Two sides carry a short belt conveyor that brings cassettes of solar cells into a machine; this is the one with the motor. Take the deck as height zero and the first roller's axis as the start. The rollers' axes are 720 mm apart and 69 mm high. A gearmotor with a 26 mm pilot and two M4 screws on a 34 mm circle, level with its axis, drives the first; the second runs in a flanged bush of 12 mm outside diameter. The belt bed is held by M5 screws 50 and 670 mm along, 79 mm high. M5 screws come up through the deck at 35 and 620 mm. An air nozzle with an M6 stem 9 mm long stands at 186 mm, seated 95 mm high. Cassettes weigh under 4 kg and the motor gives 1.8 N·m. 200 a year.

One plate has to line up motor, roller, bed and nozzle, so I make it from 10 mm 6061. The blank is laser-cut, the router finishes the bores that need a fit, and the edge threads are drilled in a jig. It is anodised with the fits masked.

The plate is 770 mm long, 25 mm past each roller axis, and 95 mm high, so that the nozzle screws straight into its top edge. Ten millimetres leave 2.5 mm of metal either side of an M5 thread in the foot, and 2 mm beside the nozzle's M6.

A long window, 29 mm high, opens the plate between the rollers. The strip left below it is 20 mm high, because the deck screw at 620 mm needs about 13 mm of drilled depth there.

Without its seven screw holes the plate couldn't be bolted to the deck, nor motor, bed or nozzle to it. It has two 4.5 mm holes for the motor, 17 mm either side of the first roller's axis and 69 mm high; two 5.5 mm holes for the bed; two M5 threads 11.6 mm deep in the foot; and an M6 thread 11 mm deep in the top edge for the nozzle's 9 mm stem, all at the places given above.

CAD program (build123d, mm):

```python
"""Cassette motor side."""

from build123d import *

X, Y, Z = Vector(1, 0, 0), Vector(0, 1, 0), Vector(0, 0, 1)
CUT = Mode.SUBTRACT
WAIST = (765, 795)
DECK_T = 20
DECK_Z = WAIST[1] + DECK_T
SMALL_SIDE = 10
SMALL_END = 25
SMALL_ROLLER = 30
SMALL_JOURNAL = 10
SMALL_BELT = 1


class SMALL_HEAD:
    """The gearmotor's pilot, and the circle of its screws."""
    pilot, circle = 26, 34


class CASSETTE_CONVEYOR:
    """Distance between the rollers, top of the belt, top of the sides, where the driven roller is."""
    span, top, side, driven = 720, 900, 910, 0


def ends(span):
    return tuple(sorted(span)) if isinstance(span, tuple) else (-span / 2, span / 2)


def middle(span):
    return sum(ends(span)) / 2


def extent(span):
    low, high = ends(span)
    return high - low


def across(axis, at):
    """The sketch plane square to an axis; its coordinates are the other two, in the order x, y, z."""
    return {"x": Plane.YZ.offset(at), "y": Plane.XZ.offset(-at), "z": Plane.XY.offset(at)}[axis]


def pull(sketch, span, axis, mode):
    extrude(sketch.sketch, amount=extent(span), dir={"x": X, "y": Y, "z": Z}[axis], mode=mode)


def rod(d, span, at=((0, 0),), axis="z", mode=Mode.ADD):
    with BuildSketch(across(axis, ends(span)[0])) as sketch:
        with Locations(*at):
            Circle(d / 2)
    pull(sketch, span, axis, mode)


def bore(d, span, at=((0, 0),), axis="z"):
    rod(d, span, at, axis, CUT)


def prism(corners, span, axis="z", mode=Mode.ADD):
    """An outline of (u, v) or (u, v, radius), extruded."""
    with BuildSketch(across(axis, ends(span)[0])) as sketch:
        with BuildLine():
            Polyline(*[c[:2] for c in corners], close=True)
        make_face()
        for u, v, radius in (c for c in corners if len(c) == 3):
            fillet(sketch.vertices().sort_by_distance((u, v, 0))[0], radius)
    pull(sketch, span, axis, mode)


def slab(u, v, span, radius, axis="z", mode=Mode.ADD):
    """A rectangle with round corners, extruded; a slot if the radius is half its width."""
    with BuildSketch(across(axis, ends(span)[0])) as sketch:
        with Locations((middle(u), middle(v))):
            if 2 * radius < round(min(extent(u), extent(v)), 6):
                RectangleRounded(extent(u), extent(v), radius)
            else:
                SlotOverall(max(extent(u), extent(v)), 2 * radius, rotation=90 * (extent(v) > extent(u)))
    pull(sketch, span, axis, mode)


def screw_holes(name):
    """Drills, taps and sinks what HOLES lists for a piece. Under each thread the core hole runs two pitches on."""
    patterns = {}
    for kind, at, along, d, depth, pitch in HOLES[name]:
        patterns.setdefault((kind, d, depth, pitch), []).append(Plane(at, z_dir=along))
    upright = (Align.CENTER, Align.CENTER, Align.MIN)
    for (kind, d, depth, pitch), mouths in patterns.items():
        with Locations(*mouths):
            if kind == "countersink":
                Cone(d / 2, d / 2 - depth, depth, align=upright, mode=CUT)
            else:
                Cylinder(d / 2, depth, align=upright, mode=CUT)
            if kind == "tap":
                Cylinder((d - pitch) / 2, depth + 2 * pitch, align=upright, mode=CUT)


def roller_height(c):
    return c.top - DECK_Z - SMALL_BELT - SMALL_ROLLER / 2


def conveyor_side(c, motor, lug=None):
    """lug: (x, z) of what a lug on its top edge carries."""
    top, z, rise = c.side - DECK_Z, roller_height(c), []
    if lug:
        x, peak = lug[0], lug[1] - DECK_Z + 15
        rise = [(x + 45, top, 20), (x + 15, peak, 10), (x - 15, peak, 10), (x - 45, top, 20)]
    prism([(-SMALL_END, 0), (c.span + SMALL_END, 0), (c.span + SMALL_END, top, 10), *rise, (-SMALL_END, top, 10)], SMALL_SIDE, "y")
    slab((70, c.span - 70), (20, z - 20), SMALL_SIDE, 12, "y", CUT)
    bore(SMALL_JOURNAL + 2, SMALL_SIDE, [(0, z), (c.span, z)], "y")
    if motor:
        bore(SMALL_HEAD.pilot, SMALL_SIDE, [(c.driven, z)], "y")


# Each hole: kind, mouth, way into the plate, diameter, depth, pitch
HOLES = {"Cassette motor side": [
    *[("drill", (x, SMALL_SIDE / 2, roller_height(CASSETTE_CONVEYOR)), -Y, 4.5, SMALL_SIDE, 0) for x in (-SMALL_HEAD.circle / 2, SMALL_HEAD.circle / 2)],  # motor
    *[("drill", (x, -SMALL_SIDE / 2, 79), Y, 5.5, SMALL_SIDE, 0) for x in (50, 670)],  # bed
    *[("tap", (x, 0, 0), Z, 5, 11.6, 0.8) for x in (35, 620)],  # deck
    ("tap", (186, 0, CASSETTE_CONVEYOR.side - DECK_Z), -Z, 6, 11, 1),  # air nozzle
]}

with BuildPart() as piece:
    conveyor_side(CASSETTE_CONVEYOR, motor=True)
    screw_holes("Cassette motor side")

result = piece.part
```
